At the front of the robot's arm we want to carry 5 m of thin lead, 3 mm in diameter, that an operator can pay out by driving away from a fixed end. It must not unwind by itself on a rough road.

The axle is an M8 bolt. On it sit a fibre friction washer, 24 mm across, and a steel washer, 16 mm across, with 24 mm between them for your part. A disc spring presses the stack together with 154 N.

The bolt stands in a bracket whose flat side lies 1 mm from your part, behind the fibre washer. Round the drum, the nearest obstacle is the corner where this bracket caps the arm's beam, 57.8 mm from the axle. Expect rain, grit and the odd knock against a door frame. 100 a year.

The drum turns on a plain bolt and rubs on its washers, so I want a material that slides dry and doesn't rust: acetal, turned from bar in one piece.

An outside diameter of 110 mm leaves 2.8 mm to the bracket's corner. The groove is 10 mm wide on a 64 mm core. A 3 mm lead lies in it three abreast and seven layers deep. That is 21 turns of 85 mm mean diameter, or 5.6 m, so 5 m lie below the rim.

The hub fills the 24 mm between the washers, and the spring's 154 N reaches both faces. They rub at mean radii of 8.7 mm on the fibre washer and 6.3 mm on the steel one. With a friction of about 0.2 that holds some 0.46 N m, or a pull of 8.4 N at the rim. This is to be tried with the real washers.

The flanges are 9 and 5 mm thick, with chamfered outer edges. The 8.3 mm bore runs freely on the bolt.

Between plain flanges nothing holds the lead's own ends. On a rough road the outer one can spring off the drum though the drum stands still, and the inner one slips on the smooth core. So the 5 mm flange has a 4 mm hole, 35 mm from the axis, behind which the inner end is knotted, and a slot in its rim, 2.5 mm wide and 5 mm deep, which pinches the outer end until it is used. Six full layers take 4.6 m and reach 50 mm from the axis, so the slot stays clear of them. The last 0.4 m lies on top and ends in the slot. This flange faces away from the bracket, as the knot would not fit into the 1 mm there. Hole and slot are cut after turning.

CAD program (CadQuery, mm):

```python
"""Lead reel."""

import cadquery as cq

REEL_D = 110

result = (
    cq.Workplane("XY")
    .circle(REEL_D / 2).extrude(9)
    .faces(">Z").workplane().circle(64 / 2).extrude(10)
    .faces(">Z").workplane().circle(REEL_D / 2).extrude(5)
    .faces(">Z").workplane().hole(8.3)
)
result = result.faces("<Z").edges(cq.selectors.RadiusNthSelector(-1)).chamfer(3)
result = result.faces(">Z").edges(cq.selectors.RadiusNthSelector(-1)).chamfer(1.5)
result = result.faces("<Z or >Z").edges(cq.selectors.RadiusNthSelector(0)).chamfer(0.3)

# the lead's inner end is knotted behind this hole
result = result.cut(cq.Workplane("XY", origin=(35, 0, 18.5)).circle(2).extrude(6))

# a slot 5 deep pinches the outer end
result = result.cut(cq.Workplane("XY", origin=(REEL_D / 2, 0, 21.5)).box(10, 2.5, 6))
```
